This pinion sits on a servo motor and turns a robot's base through a 76-tooth spur gear of module 2, 100 mm from its axis and 18 mm wide. Measured from the motor's face, the gear lies from 35 to 53 mm; the motor's 22 mm shaft, with a 6 mm key, has a step at 6 mm and ends at 55 mm, with an M8 thread in its end. The room round it is 60 mm across and filled with grease. It passes 28 N m at peak, often reversing, at up to 2,900 rpm. 60 a year.

A centre distance of 100 mm at module 2 leaves 24 teeth for the pinion. At 24 mm pitch radius, 28 N m is 1,170 N on a tooth, about 96 MPa at its root. With steady reversing and small wear allowed, I choose 42CrMo4, turned, hobbed, broached and hardened, with the bore ground afterwards.

The teeth are 22 mm wide and overlap the gear on both sides, so small errors in height cost no contact. Each tooth is 0.1 mm thin, for backlash.

A 34 mm hub reaches back to the shaft's step. It is smaller than the 43 mm root circle, so the hob runs out freely, and it keeps 3 mm of metal over the keyway. The whole is 49.5 mm long, 0.5 mm more than the shaft beyond the step, so that an end screw clamps the pinion and not the shaft.

The keyway is 6 P9, 5.958 to 5.988 mm wide, a tight fit on the 6 mm key, and is drawn at 5.973 mm. At 6.05 mm it would leave the key 0.05 mm of play, and torque that often reverses would knock it wider. The pinion is drawn onto the shaft with a stud and nut in the M8 thread, as blows would harm the motor's bearings and encoder.

CAD program (FreeCAD, mm):

```python
"""Turret pinion. Its teeth start at z = 0, which lies 33.5 mm from the motor's face; z points away from the motor."""

import math
import FreeCAD as App
import Part
from FreeCAD import Vector

PLAY = 0.05


def polar(radius, angle):
    return Vector(radius * math.cos(math.radians(angle)), radius * math.sin(math.radians(angle)), 0)


SERVO_2KW = {"shaft": 22, "reach": 55, "key": 6}
MODULE = 2
PINION_TEETH = 24
GEAR_W = 18
BACKLASH = 0.1
PINION_W = GEAR_W + 4
SHAFT_STEP = 6
PINION_HUB = 34
PINION_L = SERVO_2KW["reach"] - SHAFT_STEP + 0.5
KEYWAY_W = 5.973  # 6 P9, 5.958 to 5.988: tight on the key's sides


def keyway_depth(d, key, play):
    return round(d / 2 + 0.45 * key + 4 * play, 1)


def keyed(d, key, start, end, play=0.0, width=None):
    """A shaft along z with its parallel key, or the bore that takes them; a width of its own leaves the play only above the key."""
    half = (width or key + play) / 2
    shaft = Part.makeCylinder(d / 2, end - start, Vector(0, 0, start))
    key_box = Part.makeBox(keyway_depth(d, key, play), 2 * half, end - start, Vector(0, -half, start))
    return shaft.fuse(key_box).removeSplitter()


def gear_outline(teeth):
    """Involute teeth, 20 degrees, one of them on +x."""
    pitch_r = MODULE * teeth / 2
    base, root, tip = pitch_r * math.cos(math.radians(20)), pitch_r - 1.25 * MODULE, pitch_r + MODULE

    def involute(r):
        angle = math.acos(min(base / r, 1))
        return math.tan(angle) - angle

    def half(r):
        return math.degrees((math.pi * MODULE / 2 - BACKLASH) / (2 * pitch_r) + involute(pitch_r) - involute(r))

    def flank(points):
        curve = Part.BSplineCurve()
        curve.interpolate(points)
        return curve.toShape()

    radii, edges = [root + (tip - root) * k / 6 for k in range(7)], []
    for k in range(teeth):
        a, b = 360 * k / teeth, 360 * (k + 1) / teeth
        edges += [flank([polar(r, a - half(r)) for r in radii]),
                  Part.Arc(*(polar(tip, a + f * half(tip)) for f in (-1, 0, 1))).toShape(),
                  flank([polar(r, a + half(r)) for r in radii[::-1]]),
                  Part.Arc(polar(root, a + half(root)), polar(root, (a + b) / 2), polar(root, b - half(root))).toShape()]
    return Part.Face(Part.Wire(edges))


gear = gear_outline(PINION_TEETH).extrude(Vector(0, 0, PINION_W))
hub = Part.makeCylinder(PINION_HUB / 2, PINION_L - PINION_W, Vector(0, 0, PINION_W - PINION_L))
bore = keyed(SERVO_2KW["shaft"] + 0.02, SERVO_2KW["key"], PINION_W - PINION_L, PINION_W, PLAY, KEYWAY_W)
pinion = gear.fuse(hub).removeSplitter().cut(bore).removeSplitter()

result = pinion
Part.show(result)
```
